A climbing wheel has three arc-shaped legs hinged between two frames. This is the outboard one. It turns freely on the wheel's hub, and may briefly take the wheel's full 95 N.

Measured from the wheel's axis:

- Hub: a plain bush, 17 mm outside, pressed in.
- Leg pivots: 6 mm bushes at radius 73 mm, at 60°, 180° and 300°. They also align this frame with the inboard one.
- Tie posts: 7 mm across with M4 threads, at radius 69 mm, at 0°, 120° and 240°.
- Spring posts: M3 threads at radius 57 mm, at 0° and 180°.
- Closed legs wrap round the frame with an inner radius of 74 mm, but 72.7 mm in the 22° on one side of each pivot. At each pivot they leave a round space of 6 mm radius.

The wheel gets dusty and knocked about. Thirty are needed a year, as light as is sensible.

All the interfaces lie in one plane, so a flat plate does the job: 3 mm 6061-T6, laser cut, with only the hub and pivot holes reamed for fit.

Pivots and tie posts alternate every 60°, so I put a spoke under each of them. Leg forces that point at the hub then run straight to it instead of bending the rim. Even if one 3.5 mm spoke takes all 95 N that way, it sees 95 / (3.5 x 3) = 9 MPa.

A leg can also push across its spoke, and that bends the frame. The rim passes such a force on to the other spokes, but the pivot lies 9.5 mm outside the rim's middle, which leaves 95 x 9.5 = 903 N mm. Even if the one spoke takes all of this, it sees 903 / (3 x 3.5² / 6) = 147 MPa, and 6061-T6 yields at about 240 MPa.

A 5 mm rim, 66 mm in outer radius, joins the spokes. Lugs of 5 mm radius carry the pivots and fit the legs' 6 mm spaces. Lugs of 4.5 mm radius carry the ties and end at 73.5 mm, half a millimetre inside the closed legs.

Pivot holes are 6.05 mm, because these bushes align the two plates. Tie holes are a loose 4.5 mm, so they do not fight that fit. Inner corners have a 1.5 mm radius. The spring posts' screws pass 3.4 mm holes in 7 mm eyes; two more such eyes stay empty.

CAD program (build123d, mm):

```python
"""Outer frame."""

from math import atan2, cos, degrees, hypot, radians, sin
from build123d import *

CLEAR = {2.5: 2.9, 3: 3.4, 4: 4.5}
FRAME_T = 3
RIM_R, RIM_IN_R, DISC_R, SPOKE_W, FRAME_FILLET = 66, 61, 21, 3.5, 1.5
LEGS = 3
PIVOT_R, PIVOT_LUG_R, PIVOT_START = 73, 5, -60
TIE_R = 69
TIE_LUG_R = 4.5
EYE_R, EYE_W = 57, 7
PIN_PLAY = 0.05
FRAME_BUSH = (15, 17)
BUSH_D = 6


def polar(r, angle):
    return r * cos(radians(angle)), r * sin(radians(angle))


def span(a, b):
    """Length and direction of the line from a to b."""
    return hypot(b[0] - a[0], b[1] - a[1]), degrees(atan2(b[1] - a[1], b[0] - a[0]))


def corners(wires):
    """The vertices at which these outlines have a kink."""
    found = []
    for wire in wires:
        for vertex in wire.vertices():
            ways = [edge.tangent_at(end) for edge in wire.edges() for end in (0, 1) if (edge.position_at(end) - Vector(vertex)).length < 1e-5]
            if len(ways) == 2 and abs(ways[0].dot(ways[1])) < 0.999:
                found.append(Vector(vertex))
    return found


def at_points(sketch, points):
    return [v for v in sketch.vertices() if any((Vector(v) - p).length < 1e-5 for p in points)]


def bar(a, b, width):
    """A round-ended bar from a to b."""
    length, angle = span(a, b)
    with BuildSketch(mode=Mode.PRIVATE) as slot:
        with Locations(((a[0] + b[0]) / 2, (a[1] + b[1]) / 2)):
            SlotCenterToCenter(length, width, rotation=angle)
    return slot.sketch


PIVOT_ANGLES = [PIVOT_START + 360 * k / LEGS for k in range(LEGS)]
TIE_ANGLES = [a - 180 / LEGS for a in PIVOT_ANGLES]
POST_ANGLES = (0, 180)


def frame_outline(eyes, eye_r, eye_w):
    """Rim, six spokes and hub disc; lugs for the pivots and the tie posts; eyes in some of the spokes."""
    with BuildSketch(mode=Mode.PRIVATE) as frame:
        Circle(RIM_R)
        Circle(RIM_IN_R, mode=Mode.SUBTRACT)
        Circle(DISC_R)
        with PolarLocations((DISC_R + RIM_R) / 2 - 1, 2 * LEGS):
            Rectangle(RIM_R - DISC_R, SPOKE_W)
        for angles, r, lug in ((PIVOT_ANGLES, PIVOT_R, PIVOT_LUG_R), (TIE_ANGLES, TIE_R, TIE_LUG_R)):
            for angle in angles:
                with Locations(Rot(0, 0, angle) * Pos(r, 0)):
                    Circle(lug)
                    Rectangle(r - RIM_IN_R - 2, 2 * lug, align=(Align.MAX, Align.CENTER))
        for angle in eyes:
            add(bar(polar(eye_r, angle), polar(RIM_IN_R, angle), eye_w))
        fillet(at_points(frame, corners(frame.wires())), FRAME_FILLET)
    return frame.sketch


OUTER_EYES = ((*PIVOT_ANGLES, POST_ANGLES[0]), EYE_R, EYE_W)


def frame_holes(eyes, eye_hole):
    """The hub's hole is H7, for the flanged bush."""
    return [((0, 0), FRAME_BUSH[1]), *[(polar(PIVOT_R, a), BUSH_D + PIN_PLAY) for a in PIVOT_ANGLES], *[(polar(TIE_R, a), CLEAR[4]) for a in TIE_ANGLES], *[(polar(eyes[1], a), eye_hole) for a in eyes[0]]]


OUTER_HOLES = frame_holes(OUTER_EYES, CLEAR[3])
outline = frame_outline(*OUTER_EYES)
thickness = FRAME_T
holes = OUTER_HOLES

with BuildPart() as part:
    extrude(outline, thickness, dir=(0, 0, 1))
    for at, d in holes:
        with Locations(at):
            Hole(d / 2)

result = part.part
```
